Four infrared emitters (940 nm) in the belly of a small quadcopter all shine straight down, but their beams must leave ahead, behind, left and right, a little below level. This part turns them. In mm, with x right, y forward and z from the floor, the emitters stand at (0, 44.2), (13.2, 37.75), (0, 15.8) and (-13.2, 37.75), and each lens is 1.8 across. The belly's flat underside is at z 5.5, 1 thick, with a 3.5 hole under each emitter, and the part is glued to it. A round collar of the belly, 6.6 across, reaches down to z 4.3 at (0, 29) and holds a receiver's lens. Skids on the belly, with their undersides at z 2.6, take hard landings. 60,000 a year are needed.

Polycarbonate can be tinted dark and still pass 940 nm, and it stands knocks under the belly. Moulded with polished faces, it does the optics without mirrors or coatings.

Under each emitter a notch leaves a face sloped at 50 degrees. Light coming straight down meets it at 50 degrees, beyond polycarbonate's limit of about 40, so all that meets it reflects. It runs on at 10 degrees below level and bends to 16 degrees as it leaves the end face.

In a plate 1.3 mm thick throughout, the face would be too short: seen from above it would measure 1.09 mm, under a lens of 1.8. About 28% of the lens's area would miss it and another 13% would glance off the plate's underside and leave upward, so only some 59% would go where it should. So the plate is 2.4 mm thick from each notch out to its end face (down to z 3.1, still 0.5 above the skids), and each sloped face starts 0.9 mm behind its emitter's middle and runs down to that underside. Seen from above it measures 2.01 mm and lies under the whole lens. The lowest of the light that comes straight down meets it at z 3.35 and reaches the end face at z 3.2, so none glances off the underside.

The plan is a cross, so each beam has its own end face 1.8 mm from its emitter. The thick ends are 4.4 mm wide, which leaves 1 mm on each side of a notch. Elsewhere the plate is 1.3 mm thick and ends at z 4.2, well above the skids. An echo that rises to the receiver's lens at 16 degrees passes over 1 mm below the thick ends.

Four round stems, 3.4 mm across and 0.6 mm high, enter the belly's holes. They locate the part and lead the light in. A 6.8 mm hole clears the belly's collar.

The model, in build123d:

```python
"""Sensor cover."""

import functools
import math
from build123d import *

DRAFT = 0.7  # degrees, for pegs that aren't given their own; the stems are straight
FIT = 0.2  # play round the belly's collar, on the diameter
LEAD_IN = 0.3
BELLY_Z = 5.5
SENSOR_PLAN = [(5, 46), (5, 41.5), (15, 41.5), (15, 34), (5, 34), (5, 14)]
SENSOR_Z = 4.2
END_Z, END_X, END_W = 3.1, 1.8, 4.4  # thick ends: underside, end face from the emitter's middle, and width
LENS_D = 1.8  # of the emitters
SENSOR_EYE_Y = 29
COLLAR_D = 6.6
STEM_D = 3.4
MIRROR_ANGLE, MIRROR_W = 50, 2.4  # faces that reflect totally: the beams leave 16 degrees below level, clear of the belly
EMITTERS = [((0, 44.2), 90), ((13.2, 37.75), 0), ((0, 15.8), 270), ((-13.2, 37.75), 180)]  # place and heading: ahead, right, behind, left


def slope(angle):
    return math.tan(math.radians(angle))


def both(half):
    """A symmetric outline from its right half."""
    return [*half, *((-x, y) for x, y in reversed(half))]


def peg(point, root, tip, d, draft=DRAFT):
    """A drafted boss or core pin with diameter d at its tip."""
    seat = Plane((*point, root), z_dir=(0, 0, math.copysign(1, tip - root)))
    if not draft:
        return Solid.make_cylinder(d / 2, abs(tip - root), seat)
    return Solid.make_cone(d / 2 + abs(tip - root) * slope(draft), d / 2, abs(tip - root), seat)


def dowel(point, root, tip, d, draft=DRAFT):
    """A peg with a lead-in at its tip."""
    pin = peg(point, root, tip, d, draft)
    return pin.chamfer(LEAD_IN, None, pin.faces().sort_by(Axis.Z)[-1 if tip > root else 0].edges())


def along(profile, y0, y1):
    """An end view (x, z) drawn out along y."""
    return Solid.extrude(Face(Wire.make_polygon([(x, y0, z) for x, z in profile])), (0, y1 - y0, 0))


def thick_end(place, heading):
    """Thickens the plate from an emitter's notch out to its end face, so that the slanted face spans the whole lens."""
    profile = [(-LENS_D / 2, SENSOR_Z), (END_X, SENSOR_Z), (END_X, END_Z), (-LENS_D / 2, END_Z)]
    return along(profile, -END_W / 2, END_W / 2).rotate(Axis.Z, heading).translate((*place, 0))


def mirror_notch(place, heading):
    """A notch under an emitter, whose slanted face turns the beam outward."""
    start, low = -LENS_D / 2, END_Z - 0.5
    # Only 0.1 wide at its top, whose corners so stay inside the stem
    profile = [(start, BELLY_Z), (start + (BELLY_Z - low) / slope(MIRROR_ANGLE), low), (start - 0.4, low), (start - 0.1, BELLY_Z)]
    return along(profile, -MIRROR_W / 2, MIRROR_W / 2).rotate(Axis.Z, heading).translate((*place, 0))


@functools.cache
def make_sensor_cover():
    """It lies against the belly from below and leads each emitter's beam out of one of its four ends."""
    with BuildPart() as cover:
        with BuildSketch(Plane.XY.offset(SENSOR_Z)) as outline:
            Polygon(*both(SENSOR_PLAN)[::-1], align=None)
            fillet(outline.vertices(), 0.8)
            with Locations((0, SENSOR_EYE_Y)):
                Circle((COLLAR_D + FIT) / 2, mode=Mode.SUBTRACT)
        extrude(amount=BELLY_Z - SENSOR_Z)
        add([dowel(p, BELLY_Z, BELLY_Z + 0.6, STEM_D, 0) for p, _ in EMITTERS])
        add([thick_end(*row) for row in EMITTERS])
        add([mirror_notch(*row) for row in EMITTERS], mode=Mode.SUBTRACT)
    return cover.part


result = make_sensor_cover()
```
